A powered hand needs a front cover over its mechanism, which also carries the soft grip surface. Datum: wrist axis, z toward the fingers, y toward the back, mm.

- Frame: front face at y −10.3. M2.5 screws come through it from behind at (x, z) −10.8, 77; 26.6, 77; 18, 19, and reach 3.7 past it.
- Wrist plate: 60 across, top at z 5.3, with a rim 55 across up to z 11.
- Four knuckles, 16 wide and 5 in radius, at y −5, z 96 to 102.5, x −19.6 to 39.6.
- Finger housings: one behind each knuckle, up to 16 wide and round at the back, with its worm at y 7.1.
- Rubber thumb boot: passes through at about x −32 to −4, z 17.5 to 59; its flange is bonded behind the cover.
- A rubber grip pad, 1.3 thick between its ribs, is bonded to the front.
- A back cover closes the rest.
- Palm width: 100 at most.
- Sweat and knocks; opened for service. 150 a year.

The shape is a free curve with openings on several sides, and at 150 a year a mould would hardly pay. Printing in PA12 powder gives it without draft or slides. It is left matt.

The wall is 1.8 mm. The grip pad sits in a recess 0.6 mm deep with 0.15 mm of play round it, which hides the glue line and the lower part of the pad's edge. The other 0.7 mm of the edge stands proud and can still be caught, so it is the bond that must keep the pad from peeling. Behind the pad stays 1.2 mm of nylon, but only about 1 mm at the end of the insert's hole at x 26.6.

Three bosses, 7.5 mm across, reach back to the frame's front face. Each takes a heat-set insert in a hole 3.5 mm wide and 4.6 mm deep, so the cover can come off for service without wearing threads in nylon. The screws enter from behind, and the palm shows none.

A rounded ridge runs along the base of the thumb beside the pad. The boot's opening follows the boot's own outline, so that rubber and cover meet without a gap.

The model, in FreeCAD:

```python
"""Palm cover."""

import math
import FreeCAD as App
import Part
from FreeCAD import Vector

MODULE = 0.8
WORM_PITCH_D = 9
FINGER_TEETH = 19
HUB_R = 5
FINGER_CENTRES = (MODULE * FINGER_TEETH + WORM_PITCH_D) / 2
BARREL_W = 16
END_HEAD = (4, 0.5)
KNUCKLES = ((-19.6, 102.5, 1.5), (0.2, 102, 3.5), (20, 99.5, 6.5), (39.6, 96, 11))  # x, z, fan
KNUCKLE_Y = -5
KNUCKLE_W = 16
PALM_ROWS = ((5.5, -30, 30, -30, 30, 2, 2, 0), (8, -30.6, 30.6, -30, 30, 2, 2, 0), (13, -35.5, 36, -30, 29.6, 2.1, 2.2, 0),
             (19, -38, 39.5, -29, 29, 2.3, 2.6, 0), (31, -38, 42.5, -25.5, 27.8, 2.7, 3.4, 0), (45, -36.5, 45, -21, 26.3, 3.3, 4.6, 1),
             (61, -35, 47, -18, 24, 3.7, 4.6, 3), (76, -33.5, 49.3, -17, 21.8, 4.2, 4.6, 5), (87, -32.5, 50.5, -16.3, 19.7, 4.4, 4.6, 6.5),
             (93, -31.5, 50, -15, 19.2, 4.4, 4.6, 7), (97.5, -29.5, 48.2, -11.8, 17.2, 5, 5.5, 7))
COVER_WALL, COVER_SEAM_Y, CAP_SEAM_Z = 1.8, 10, 88.5
PAD_SUNK = 0.6
PALM_FIELD = ((-25, 91, 2), (0, 94.5, 80), (24, 94.5, 80), (46.5, 91, 5), (45, 60, 150), (40.5, 30, 14), (24, 25.5, 25), (11.5, 26, 5),
              (9.5, 56, 30), (-5, 75.5, 30), (-25, 83, 2))
THENAR_RIDGE = ((-24, 77.5), (-9, 70.5), (0, 61), (5.5, 46), (6, 33), (2.5, 22), (-8, 15))
BOOT_ROWS = ((-6, 59, -12, 18.5, -31.5, -4), (-18, 59, -25, 17.5, -32, -4), (-23.5, 62, -31, 12.5, -35, 4.5), (-28, 56.5, -37.5, 18.5, -30, -3.5),
             (-32.5, 59, -47.5, 13.5, -37, 4.5), (-36.5, 55, -55.5, 20.5, -30, -2.8), (-40.5, 58.3, -65.5, 24.5, -35, 4),
             (-44.5, 57, -70, 31, -33, 2.4), (-48.5, 54.7, -70.9, 37.2, -27.8, 0.8))
CHASSIS_Y = (-10.3, -5.8)
COVER_SCREWS = ((-10.8, 77), (26.6, 77), (18, 19), (-18, 19))


def polar(radius, angle):
    return radius * math.cos(math.radians(angle)), radius * math.sin(math.radians(angle))


def rounded(corners):
    """A polygon through corners (x, y, radius)."""
    stops = []
    for k, (x, y, radius) in enumerate(corners):
        corner = Vector(x, y, 0)
        x0, y0, _ = corners[k - 1]
        x1, y1, _ = corners[(k + 1) % len(corners)]
        before = (Vector(x0, y0, 0) - corner).normalize()
        after = (Vector(x1, y1, 0) - corner).normalize()
        if radius:
            half = before.getAngle(after) / 2
            reach = radius / math.tan(half)
            middle = corner + (before + after).normalize() * (radius / math.sin(half) - radius)
            stops.append((corner + before * reach, middle, corner + after * reach, True))
        else:
            stops.append((corner, corner, corner, False))
    edges = []
    for k, (start, middle, end, is_round) in enumerate(stops):
        edges.append(Part.LineSegment(stops[k - 1][2], start).toShape())
        if is_round:
            edges.append(Part.Arc(start, middle, end).toShape())
    return Part.Face(Part.Wire(edges))


def across(corners, x0, x1):
    """The prism of a side view, drawn in y and z, from x0 to x1."""
    place = App.Placement(Vector(x0, 0, 0), App.Rotation(Vector(1, 1, 1), 120))
    return rounded(corners).transformed(place.toMatrix()).extrude(Vector(x1 - x0, 0, 0))


def plane(at, x_dir, z_dir):
    return App.Placement(at, App.Rotation(x_dir, z_dir.cross(x_dir), z_dir, "ZXY"))


def spline(points, **options):
    curve = Part.BSplineCurve()
    curve.interpolate(points, **options)
    return curve.toShape()


def loft(sections, solid=True):
    """A smooth loft, of degree 8 at most."""
    return Part.makeLoft(sections, solid, False, False, 8)


def between(rows, s):
    """The row at s (0 to 1) on smooth curves through the rows, which never overshoot them."""
    steps = [math.hypot(b[0] - a[0], max(abs(v - u) for u, v in zip(a[1:5], b[1:5]))) for a, b in zip(rows, rows[1:])]
    rates = [[(v - u) / h for u, v in zip(a, b)] for a, b, h in zip(rows, rows[1:], steps)]
    slopes = [rates[0], *([2 * p * q / (p + q) if p * q > 0 else 0 for p, q in zip(a, b)] for a, b in zip(rates, rates[1:])), rates[-1]]
    run, k = s * sum(steps), 0
    while k < len(steps) - 1 and run > steps[k]:
        run, k = run - steps[k], k + 1
    t, h = run / steps[k], steps[k]
    return [(1 + 2 * t) * (1 - t) ** 2 * a + t * (1 - t) ** 2 * h * p + t * t * (3 - 2 * t) * b + t * t * (t - 1) * h * q
            for a, b, p, q in zip(rows[k], rows[k + 1], slopes[k], slopes[k + 1])]


def oval(place, x0, x1, y0, y1, front=2, back=2, widest=0.5):
    """A section of a skin; front and back say how full its halves are: 2 is an ellipse, 5 nearly square."""
    points, mid = [], y0 + widest * (y1 - y0)
    for k in range(28):
        c, s = polar(1, 90 + k * 360 / 28)
        n, high = (back, y1 - mid) if s > 0 else (front, mid - y0)
        r = (abs(c) ** n + abs(s) ** n) ** (-1 / n)
        points.append(place.multVec(Vector((x0 + x1) / 2 + (x1 - x0) / 2 * r * c, mid + high * r * s, 0)))
    return Part.Wire([spline(points, PeriodicFlag=True, Parameters=[float(k) for k in range(29)])])


def palm_rows(inset):
    """The palm's rows, set in by a wall; a room runs past both ends."""
    rows = []
    for k, row in enumerate(PALM_ROWS):
        a, b = PALM_ROWS[max(k - 1, 0)], PALM_ROWS[min(k + 1, len(PALM_ROWS) - 1)]
        sides = [row[i] + inset * math.hypot(1, (b[i] - a[i]) / (b[0] - a[0])) * (1 if i % 2 else -1) for i in range(1, 5)]
        past = 0.3 * (inset > 0) * ((k == len(PALM_ROWS) - 1) - (k == 0))
        rows.append((row[0] + past, *sides, *row[5:]))
    return rows


def palm_plane(z, drop):
    """The knuckle line drops toward the little finger and toward the palm."""
    slope = math.tan(math.radians(drop))
    return plane(Vector(0, 0, z), Vector(1, 0, -slope), Vector(slope, -slope, 1))


def palm_skin(inset=0):
    """A smooth solid through the palm's rows."""
    rows, sections = palm_rows(inset), []
    for k in range(30):
        z, *row, drop = between(rows, k / 29)
        sections.append(oval(palm_plane(z, drop), *row))
    return loft(sections)


def on_palm(x, z, inset=0):
    """The point of the palm's face at x, in the row at z."""
    rows, low, high = palm_rows(inset), 0, 1
    for _ in range(20):
        row = between(rows, (low + high) / 2)
        low, high = ((low + high) / 2, high) if row[0] < z else (low, (low + high) / 2)
    _, x0, x1, y0, y1, n, _, drop = row
    y = (y0 + y1) / 2 - (y1 - y0) / 2 * (1 - abs((2 * x - x0 - x1) / (x1 - x0)) ** n) ** (1 / n)
    return palm_plane(z, drop).multVec(Vector(x, y, 0))


def palm_rib(course, radius, inset):
    """A round rib with domed ends, along a course (x, z) on the palm."""
    def parameter(edge, s):
        return edge.Curve.parameterAtDistance(s, edge.FirstParameter)

    flat = spline([Vector(x, z, 0) for x, z in course])
    spots = [flat.valueAt(parameter(flat, flat.Length * k / 6)) for k in range(7)]
    path = spline([on_palm(spot.x, spot.y, inset) for spot in spots])
    length = path.Length

    def ring(s, size):
        u = parameter(path, s)
        way = path.tangentAt(u)
        inward = Vector(0, 1, 0) - way * way.y
        place = plane(path.valueAt(u), inward, way)
        return Part.Wire([Part.makeCircle(radius * size).transformed(place.toMatrix())])

    run = length - 2 * radius
    rings = [ring(0, 0.3), ring(0.35 * radius, 0.78), *(ring(radius + run * k / 6, 1) for k in range(7)),
             ring(length - 0.35 * radius, 0.78), ring(length, 0.3)]
    sides = [loft(some, False).Faces[0] for some in (rings[:3], rings[2:-2], rings[-3:])]
    hull = Part.makeCompound([Part.Face(rings[0]), *sides, Part.Face(rings[-1])])
    hull.sewShape()
    return Part.Solid(hull.Shells[0])


KNUCKLE_PLACES = [App.Placement(Vector(x, KNUCKLE_Y, z), App.Rotation(Vector(0, 1, 0), fan)) for x, z, fan in KNUCKLES]


def boot_skin():
    """The boot's outside."""
    sections = []
    for k in range(48):
        top_y, top_z, low_y, low_z, x0, x1 = between(BOOT_ROWS, k / 47)
        low, top = Vector(0, low_y, low_z), Vector(0, top_y, top_z)
        place = plane(low, Vector(1, 0, 0), Vector(1, 0, 0).cross(top - low))
        sections.append(oval(place, x0, x1, 0, (top - low).Length, widest=0.52))
    return loft(sections)


def palm_shell():
    """Both covers as one: a hollow skin with a roof between the knuckles, and bosses behind the palm."""
    roof = Part.makeBox(300, 300, 60, Vector(-150, -150, 0))
    roof = roof.transformed(palm_plane(PALM_ROWS[-1][0] - 1.5, PALM_ROWS[-1][-1]).toMatrix())
    room = palm_skin(COVER_WALL).cut(roof)
    for x, z in COVER_SCREWS[:3]:
        room = room.cut(Part.makeCylinder(7.5 / 2, 30, Vector(x, CHASSIS_Y[0], z), Vector(0, -1, 0)))

    half = BARREL_W / 2 + 0.3
    front, back = -HUB_R - 0.2, FINGER_CENTRES + half
    outline = rounded([(-half, front, 0), (half, front, 0), (half, back, half - 0.02), (-half, back, half - 0.02)])
    opening = outline.translated(Vector(0, 0, -14)).extrude(Vector(0, 0, 22))
    clear = HUB_R + 0.5
    reach = KNUCKLE_W / 2 + END_HEAD[1] + 0.2
    notch = across([(-15, -clear, 0), (clear, -clear, clear - 0.2), (clear, 9, 0), (-15, 9, 0)], -reach, reach)

    shell = palm_skin().cut(room)
    for place in KNUCKLE_PLACES:
        shell = shell.cut(opening.transformed(place.toMatrix()))
        shell = shell.cut(notch.transformed(place.toMatrix()))
    return shell


def palm_side():
    """The room that the palm cover takes; the back cover keeps the knuckle cap and a strip along the little finger's edge."""
    side = across([(-50, 0, 0), (0, 0, 0), (0, 12, 5), (COVER_SEAM_Y, 21, 8), (COVER_SEAM_Y, 110, 0), (-50, 110, 0)], -60, 60)
    cap = Part.makeBox(140, 60, 40, Vector(-70, 20.5 - 30, 0))
    cap = cap.transformed(App.Placement(Vector(0, 0, CAP_SEAM_Z), App.Rotation(Vector(0, 1, 0), 6)).toMatrix())
    strip = across([(-2, 26, 6), (30, 26, 0), (30, 90, 0), (-2, 73, 6)], 25, 65)
    return side.cut(cap).cut(strip)


def palm_field(play):
    """The grip pad's outline, widened by the play, as a prism through the palm's face."""
    corners = []
    for x, z, r in PALM_FIELD:
        point = on_palm(x, z)
        corners.append((point.x, point.z, r))
    outline = rounded(corners).makeOffset2D(play)
    upright = App.Placement(Vector(0, 0, 0), App.Rotation(Vector(1, 0, 0), 90))
    return outline.transformed(upright.toMatrix()).extrude(Vector(0, -40, 0))


cover = palm_shell().common(palm_side())
cover = cover.cut(palm_field(0.15).cut(palm_skin(PAD_SUNK)))
cover = cover.fuse(palm_rib(THENAR_RIDGE, 3, 1.8).cut(palm_skin(COVER_WALL / 2)))
cover = cover.cut(boot_skin())
for x, z in COVER_SCREWS[:3]:  # for heat-set inserts
    cover = cover.cut(Part.makeCylinder(3.5 / 2, 4.6, Vector(x, CHASSIS_Y[0], z), Vector(0, -1, 0)))

result = cover.removeSplitter()
Part.show(result)
```
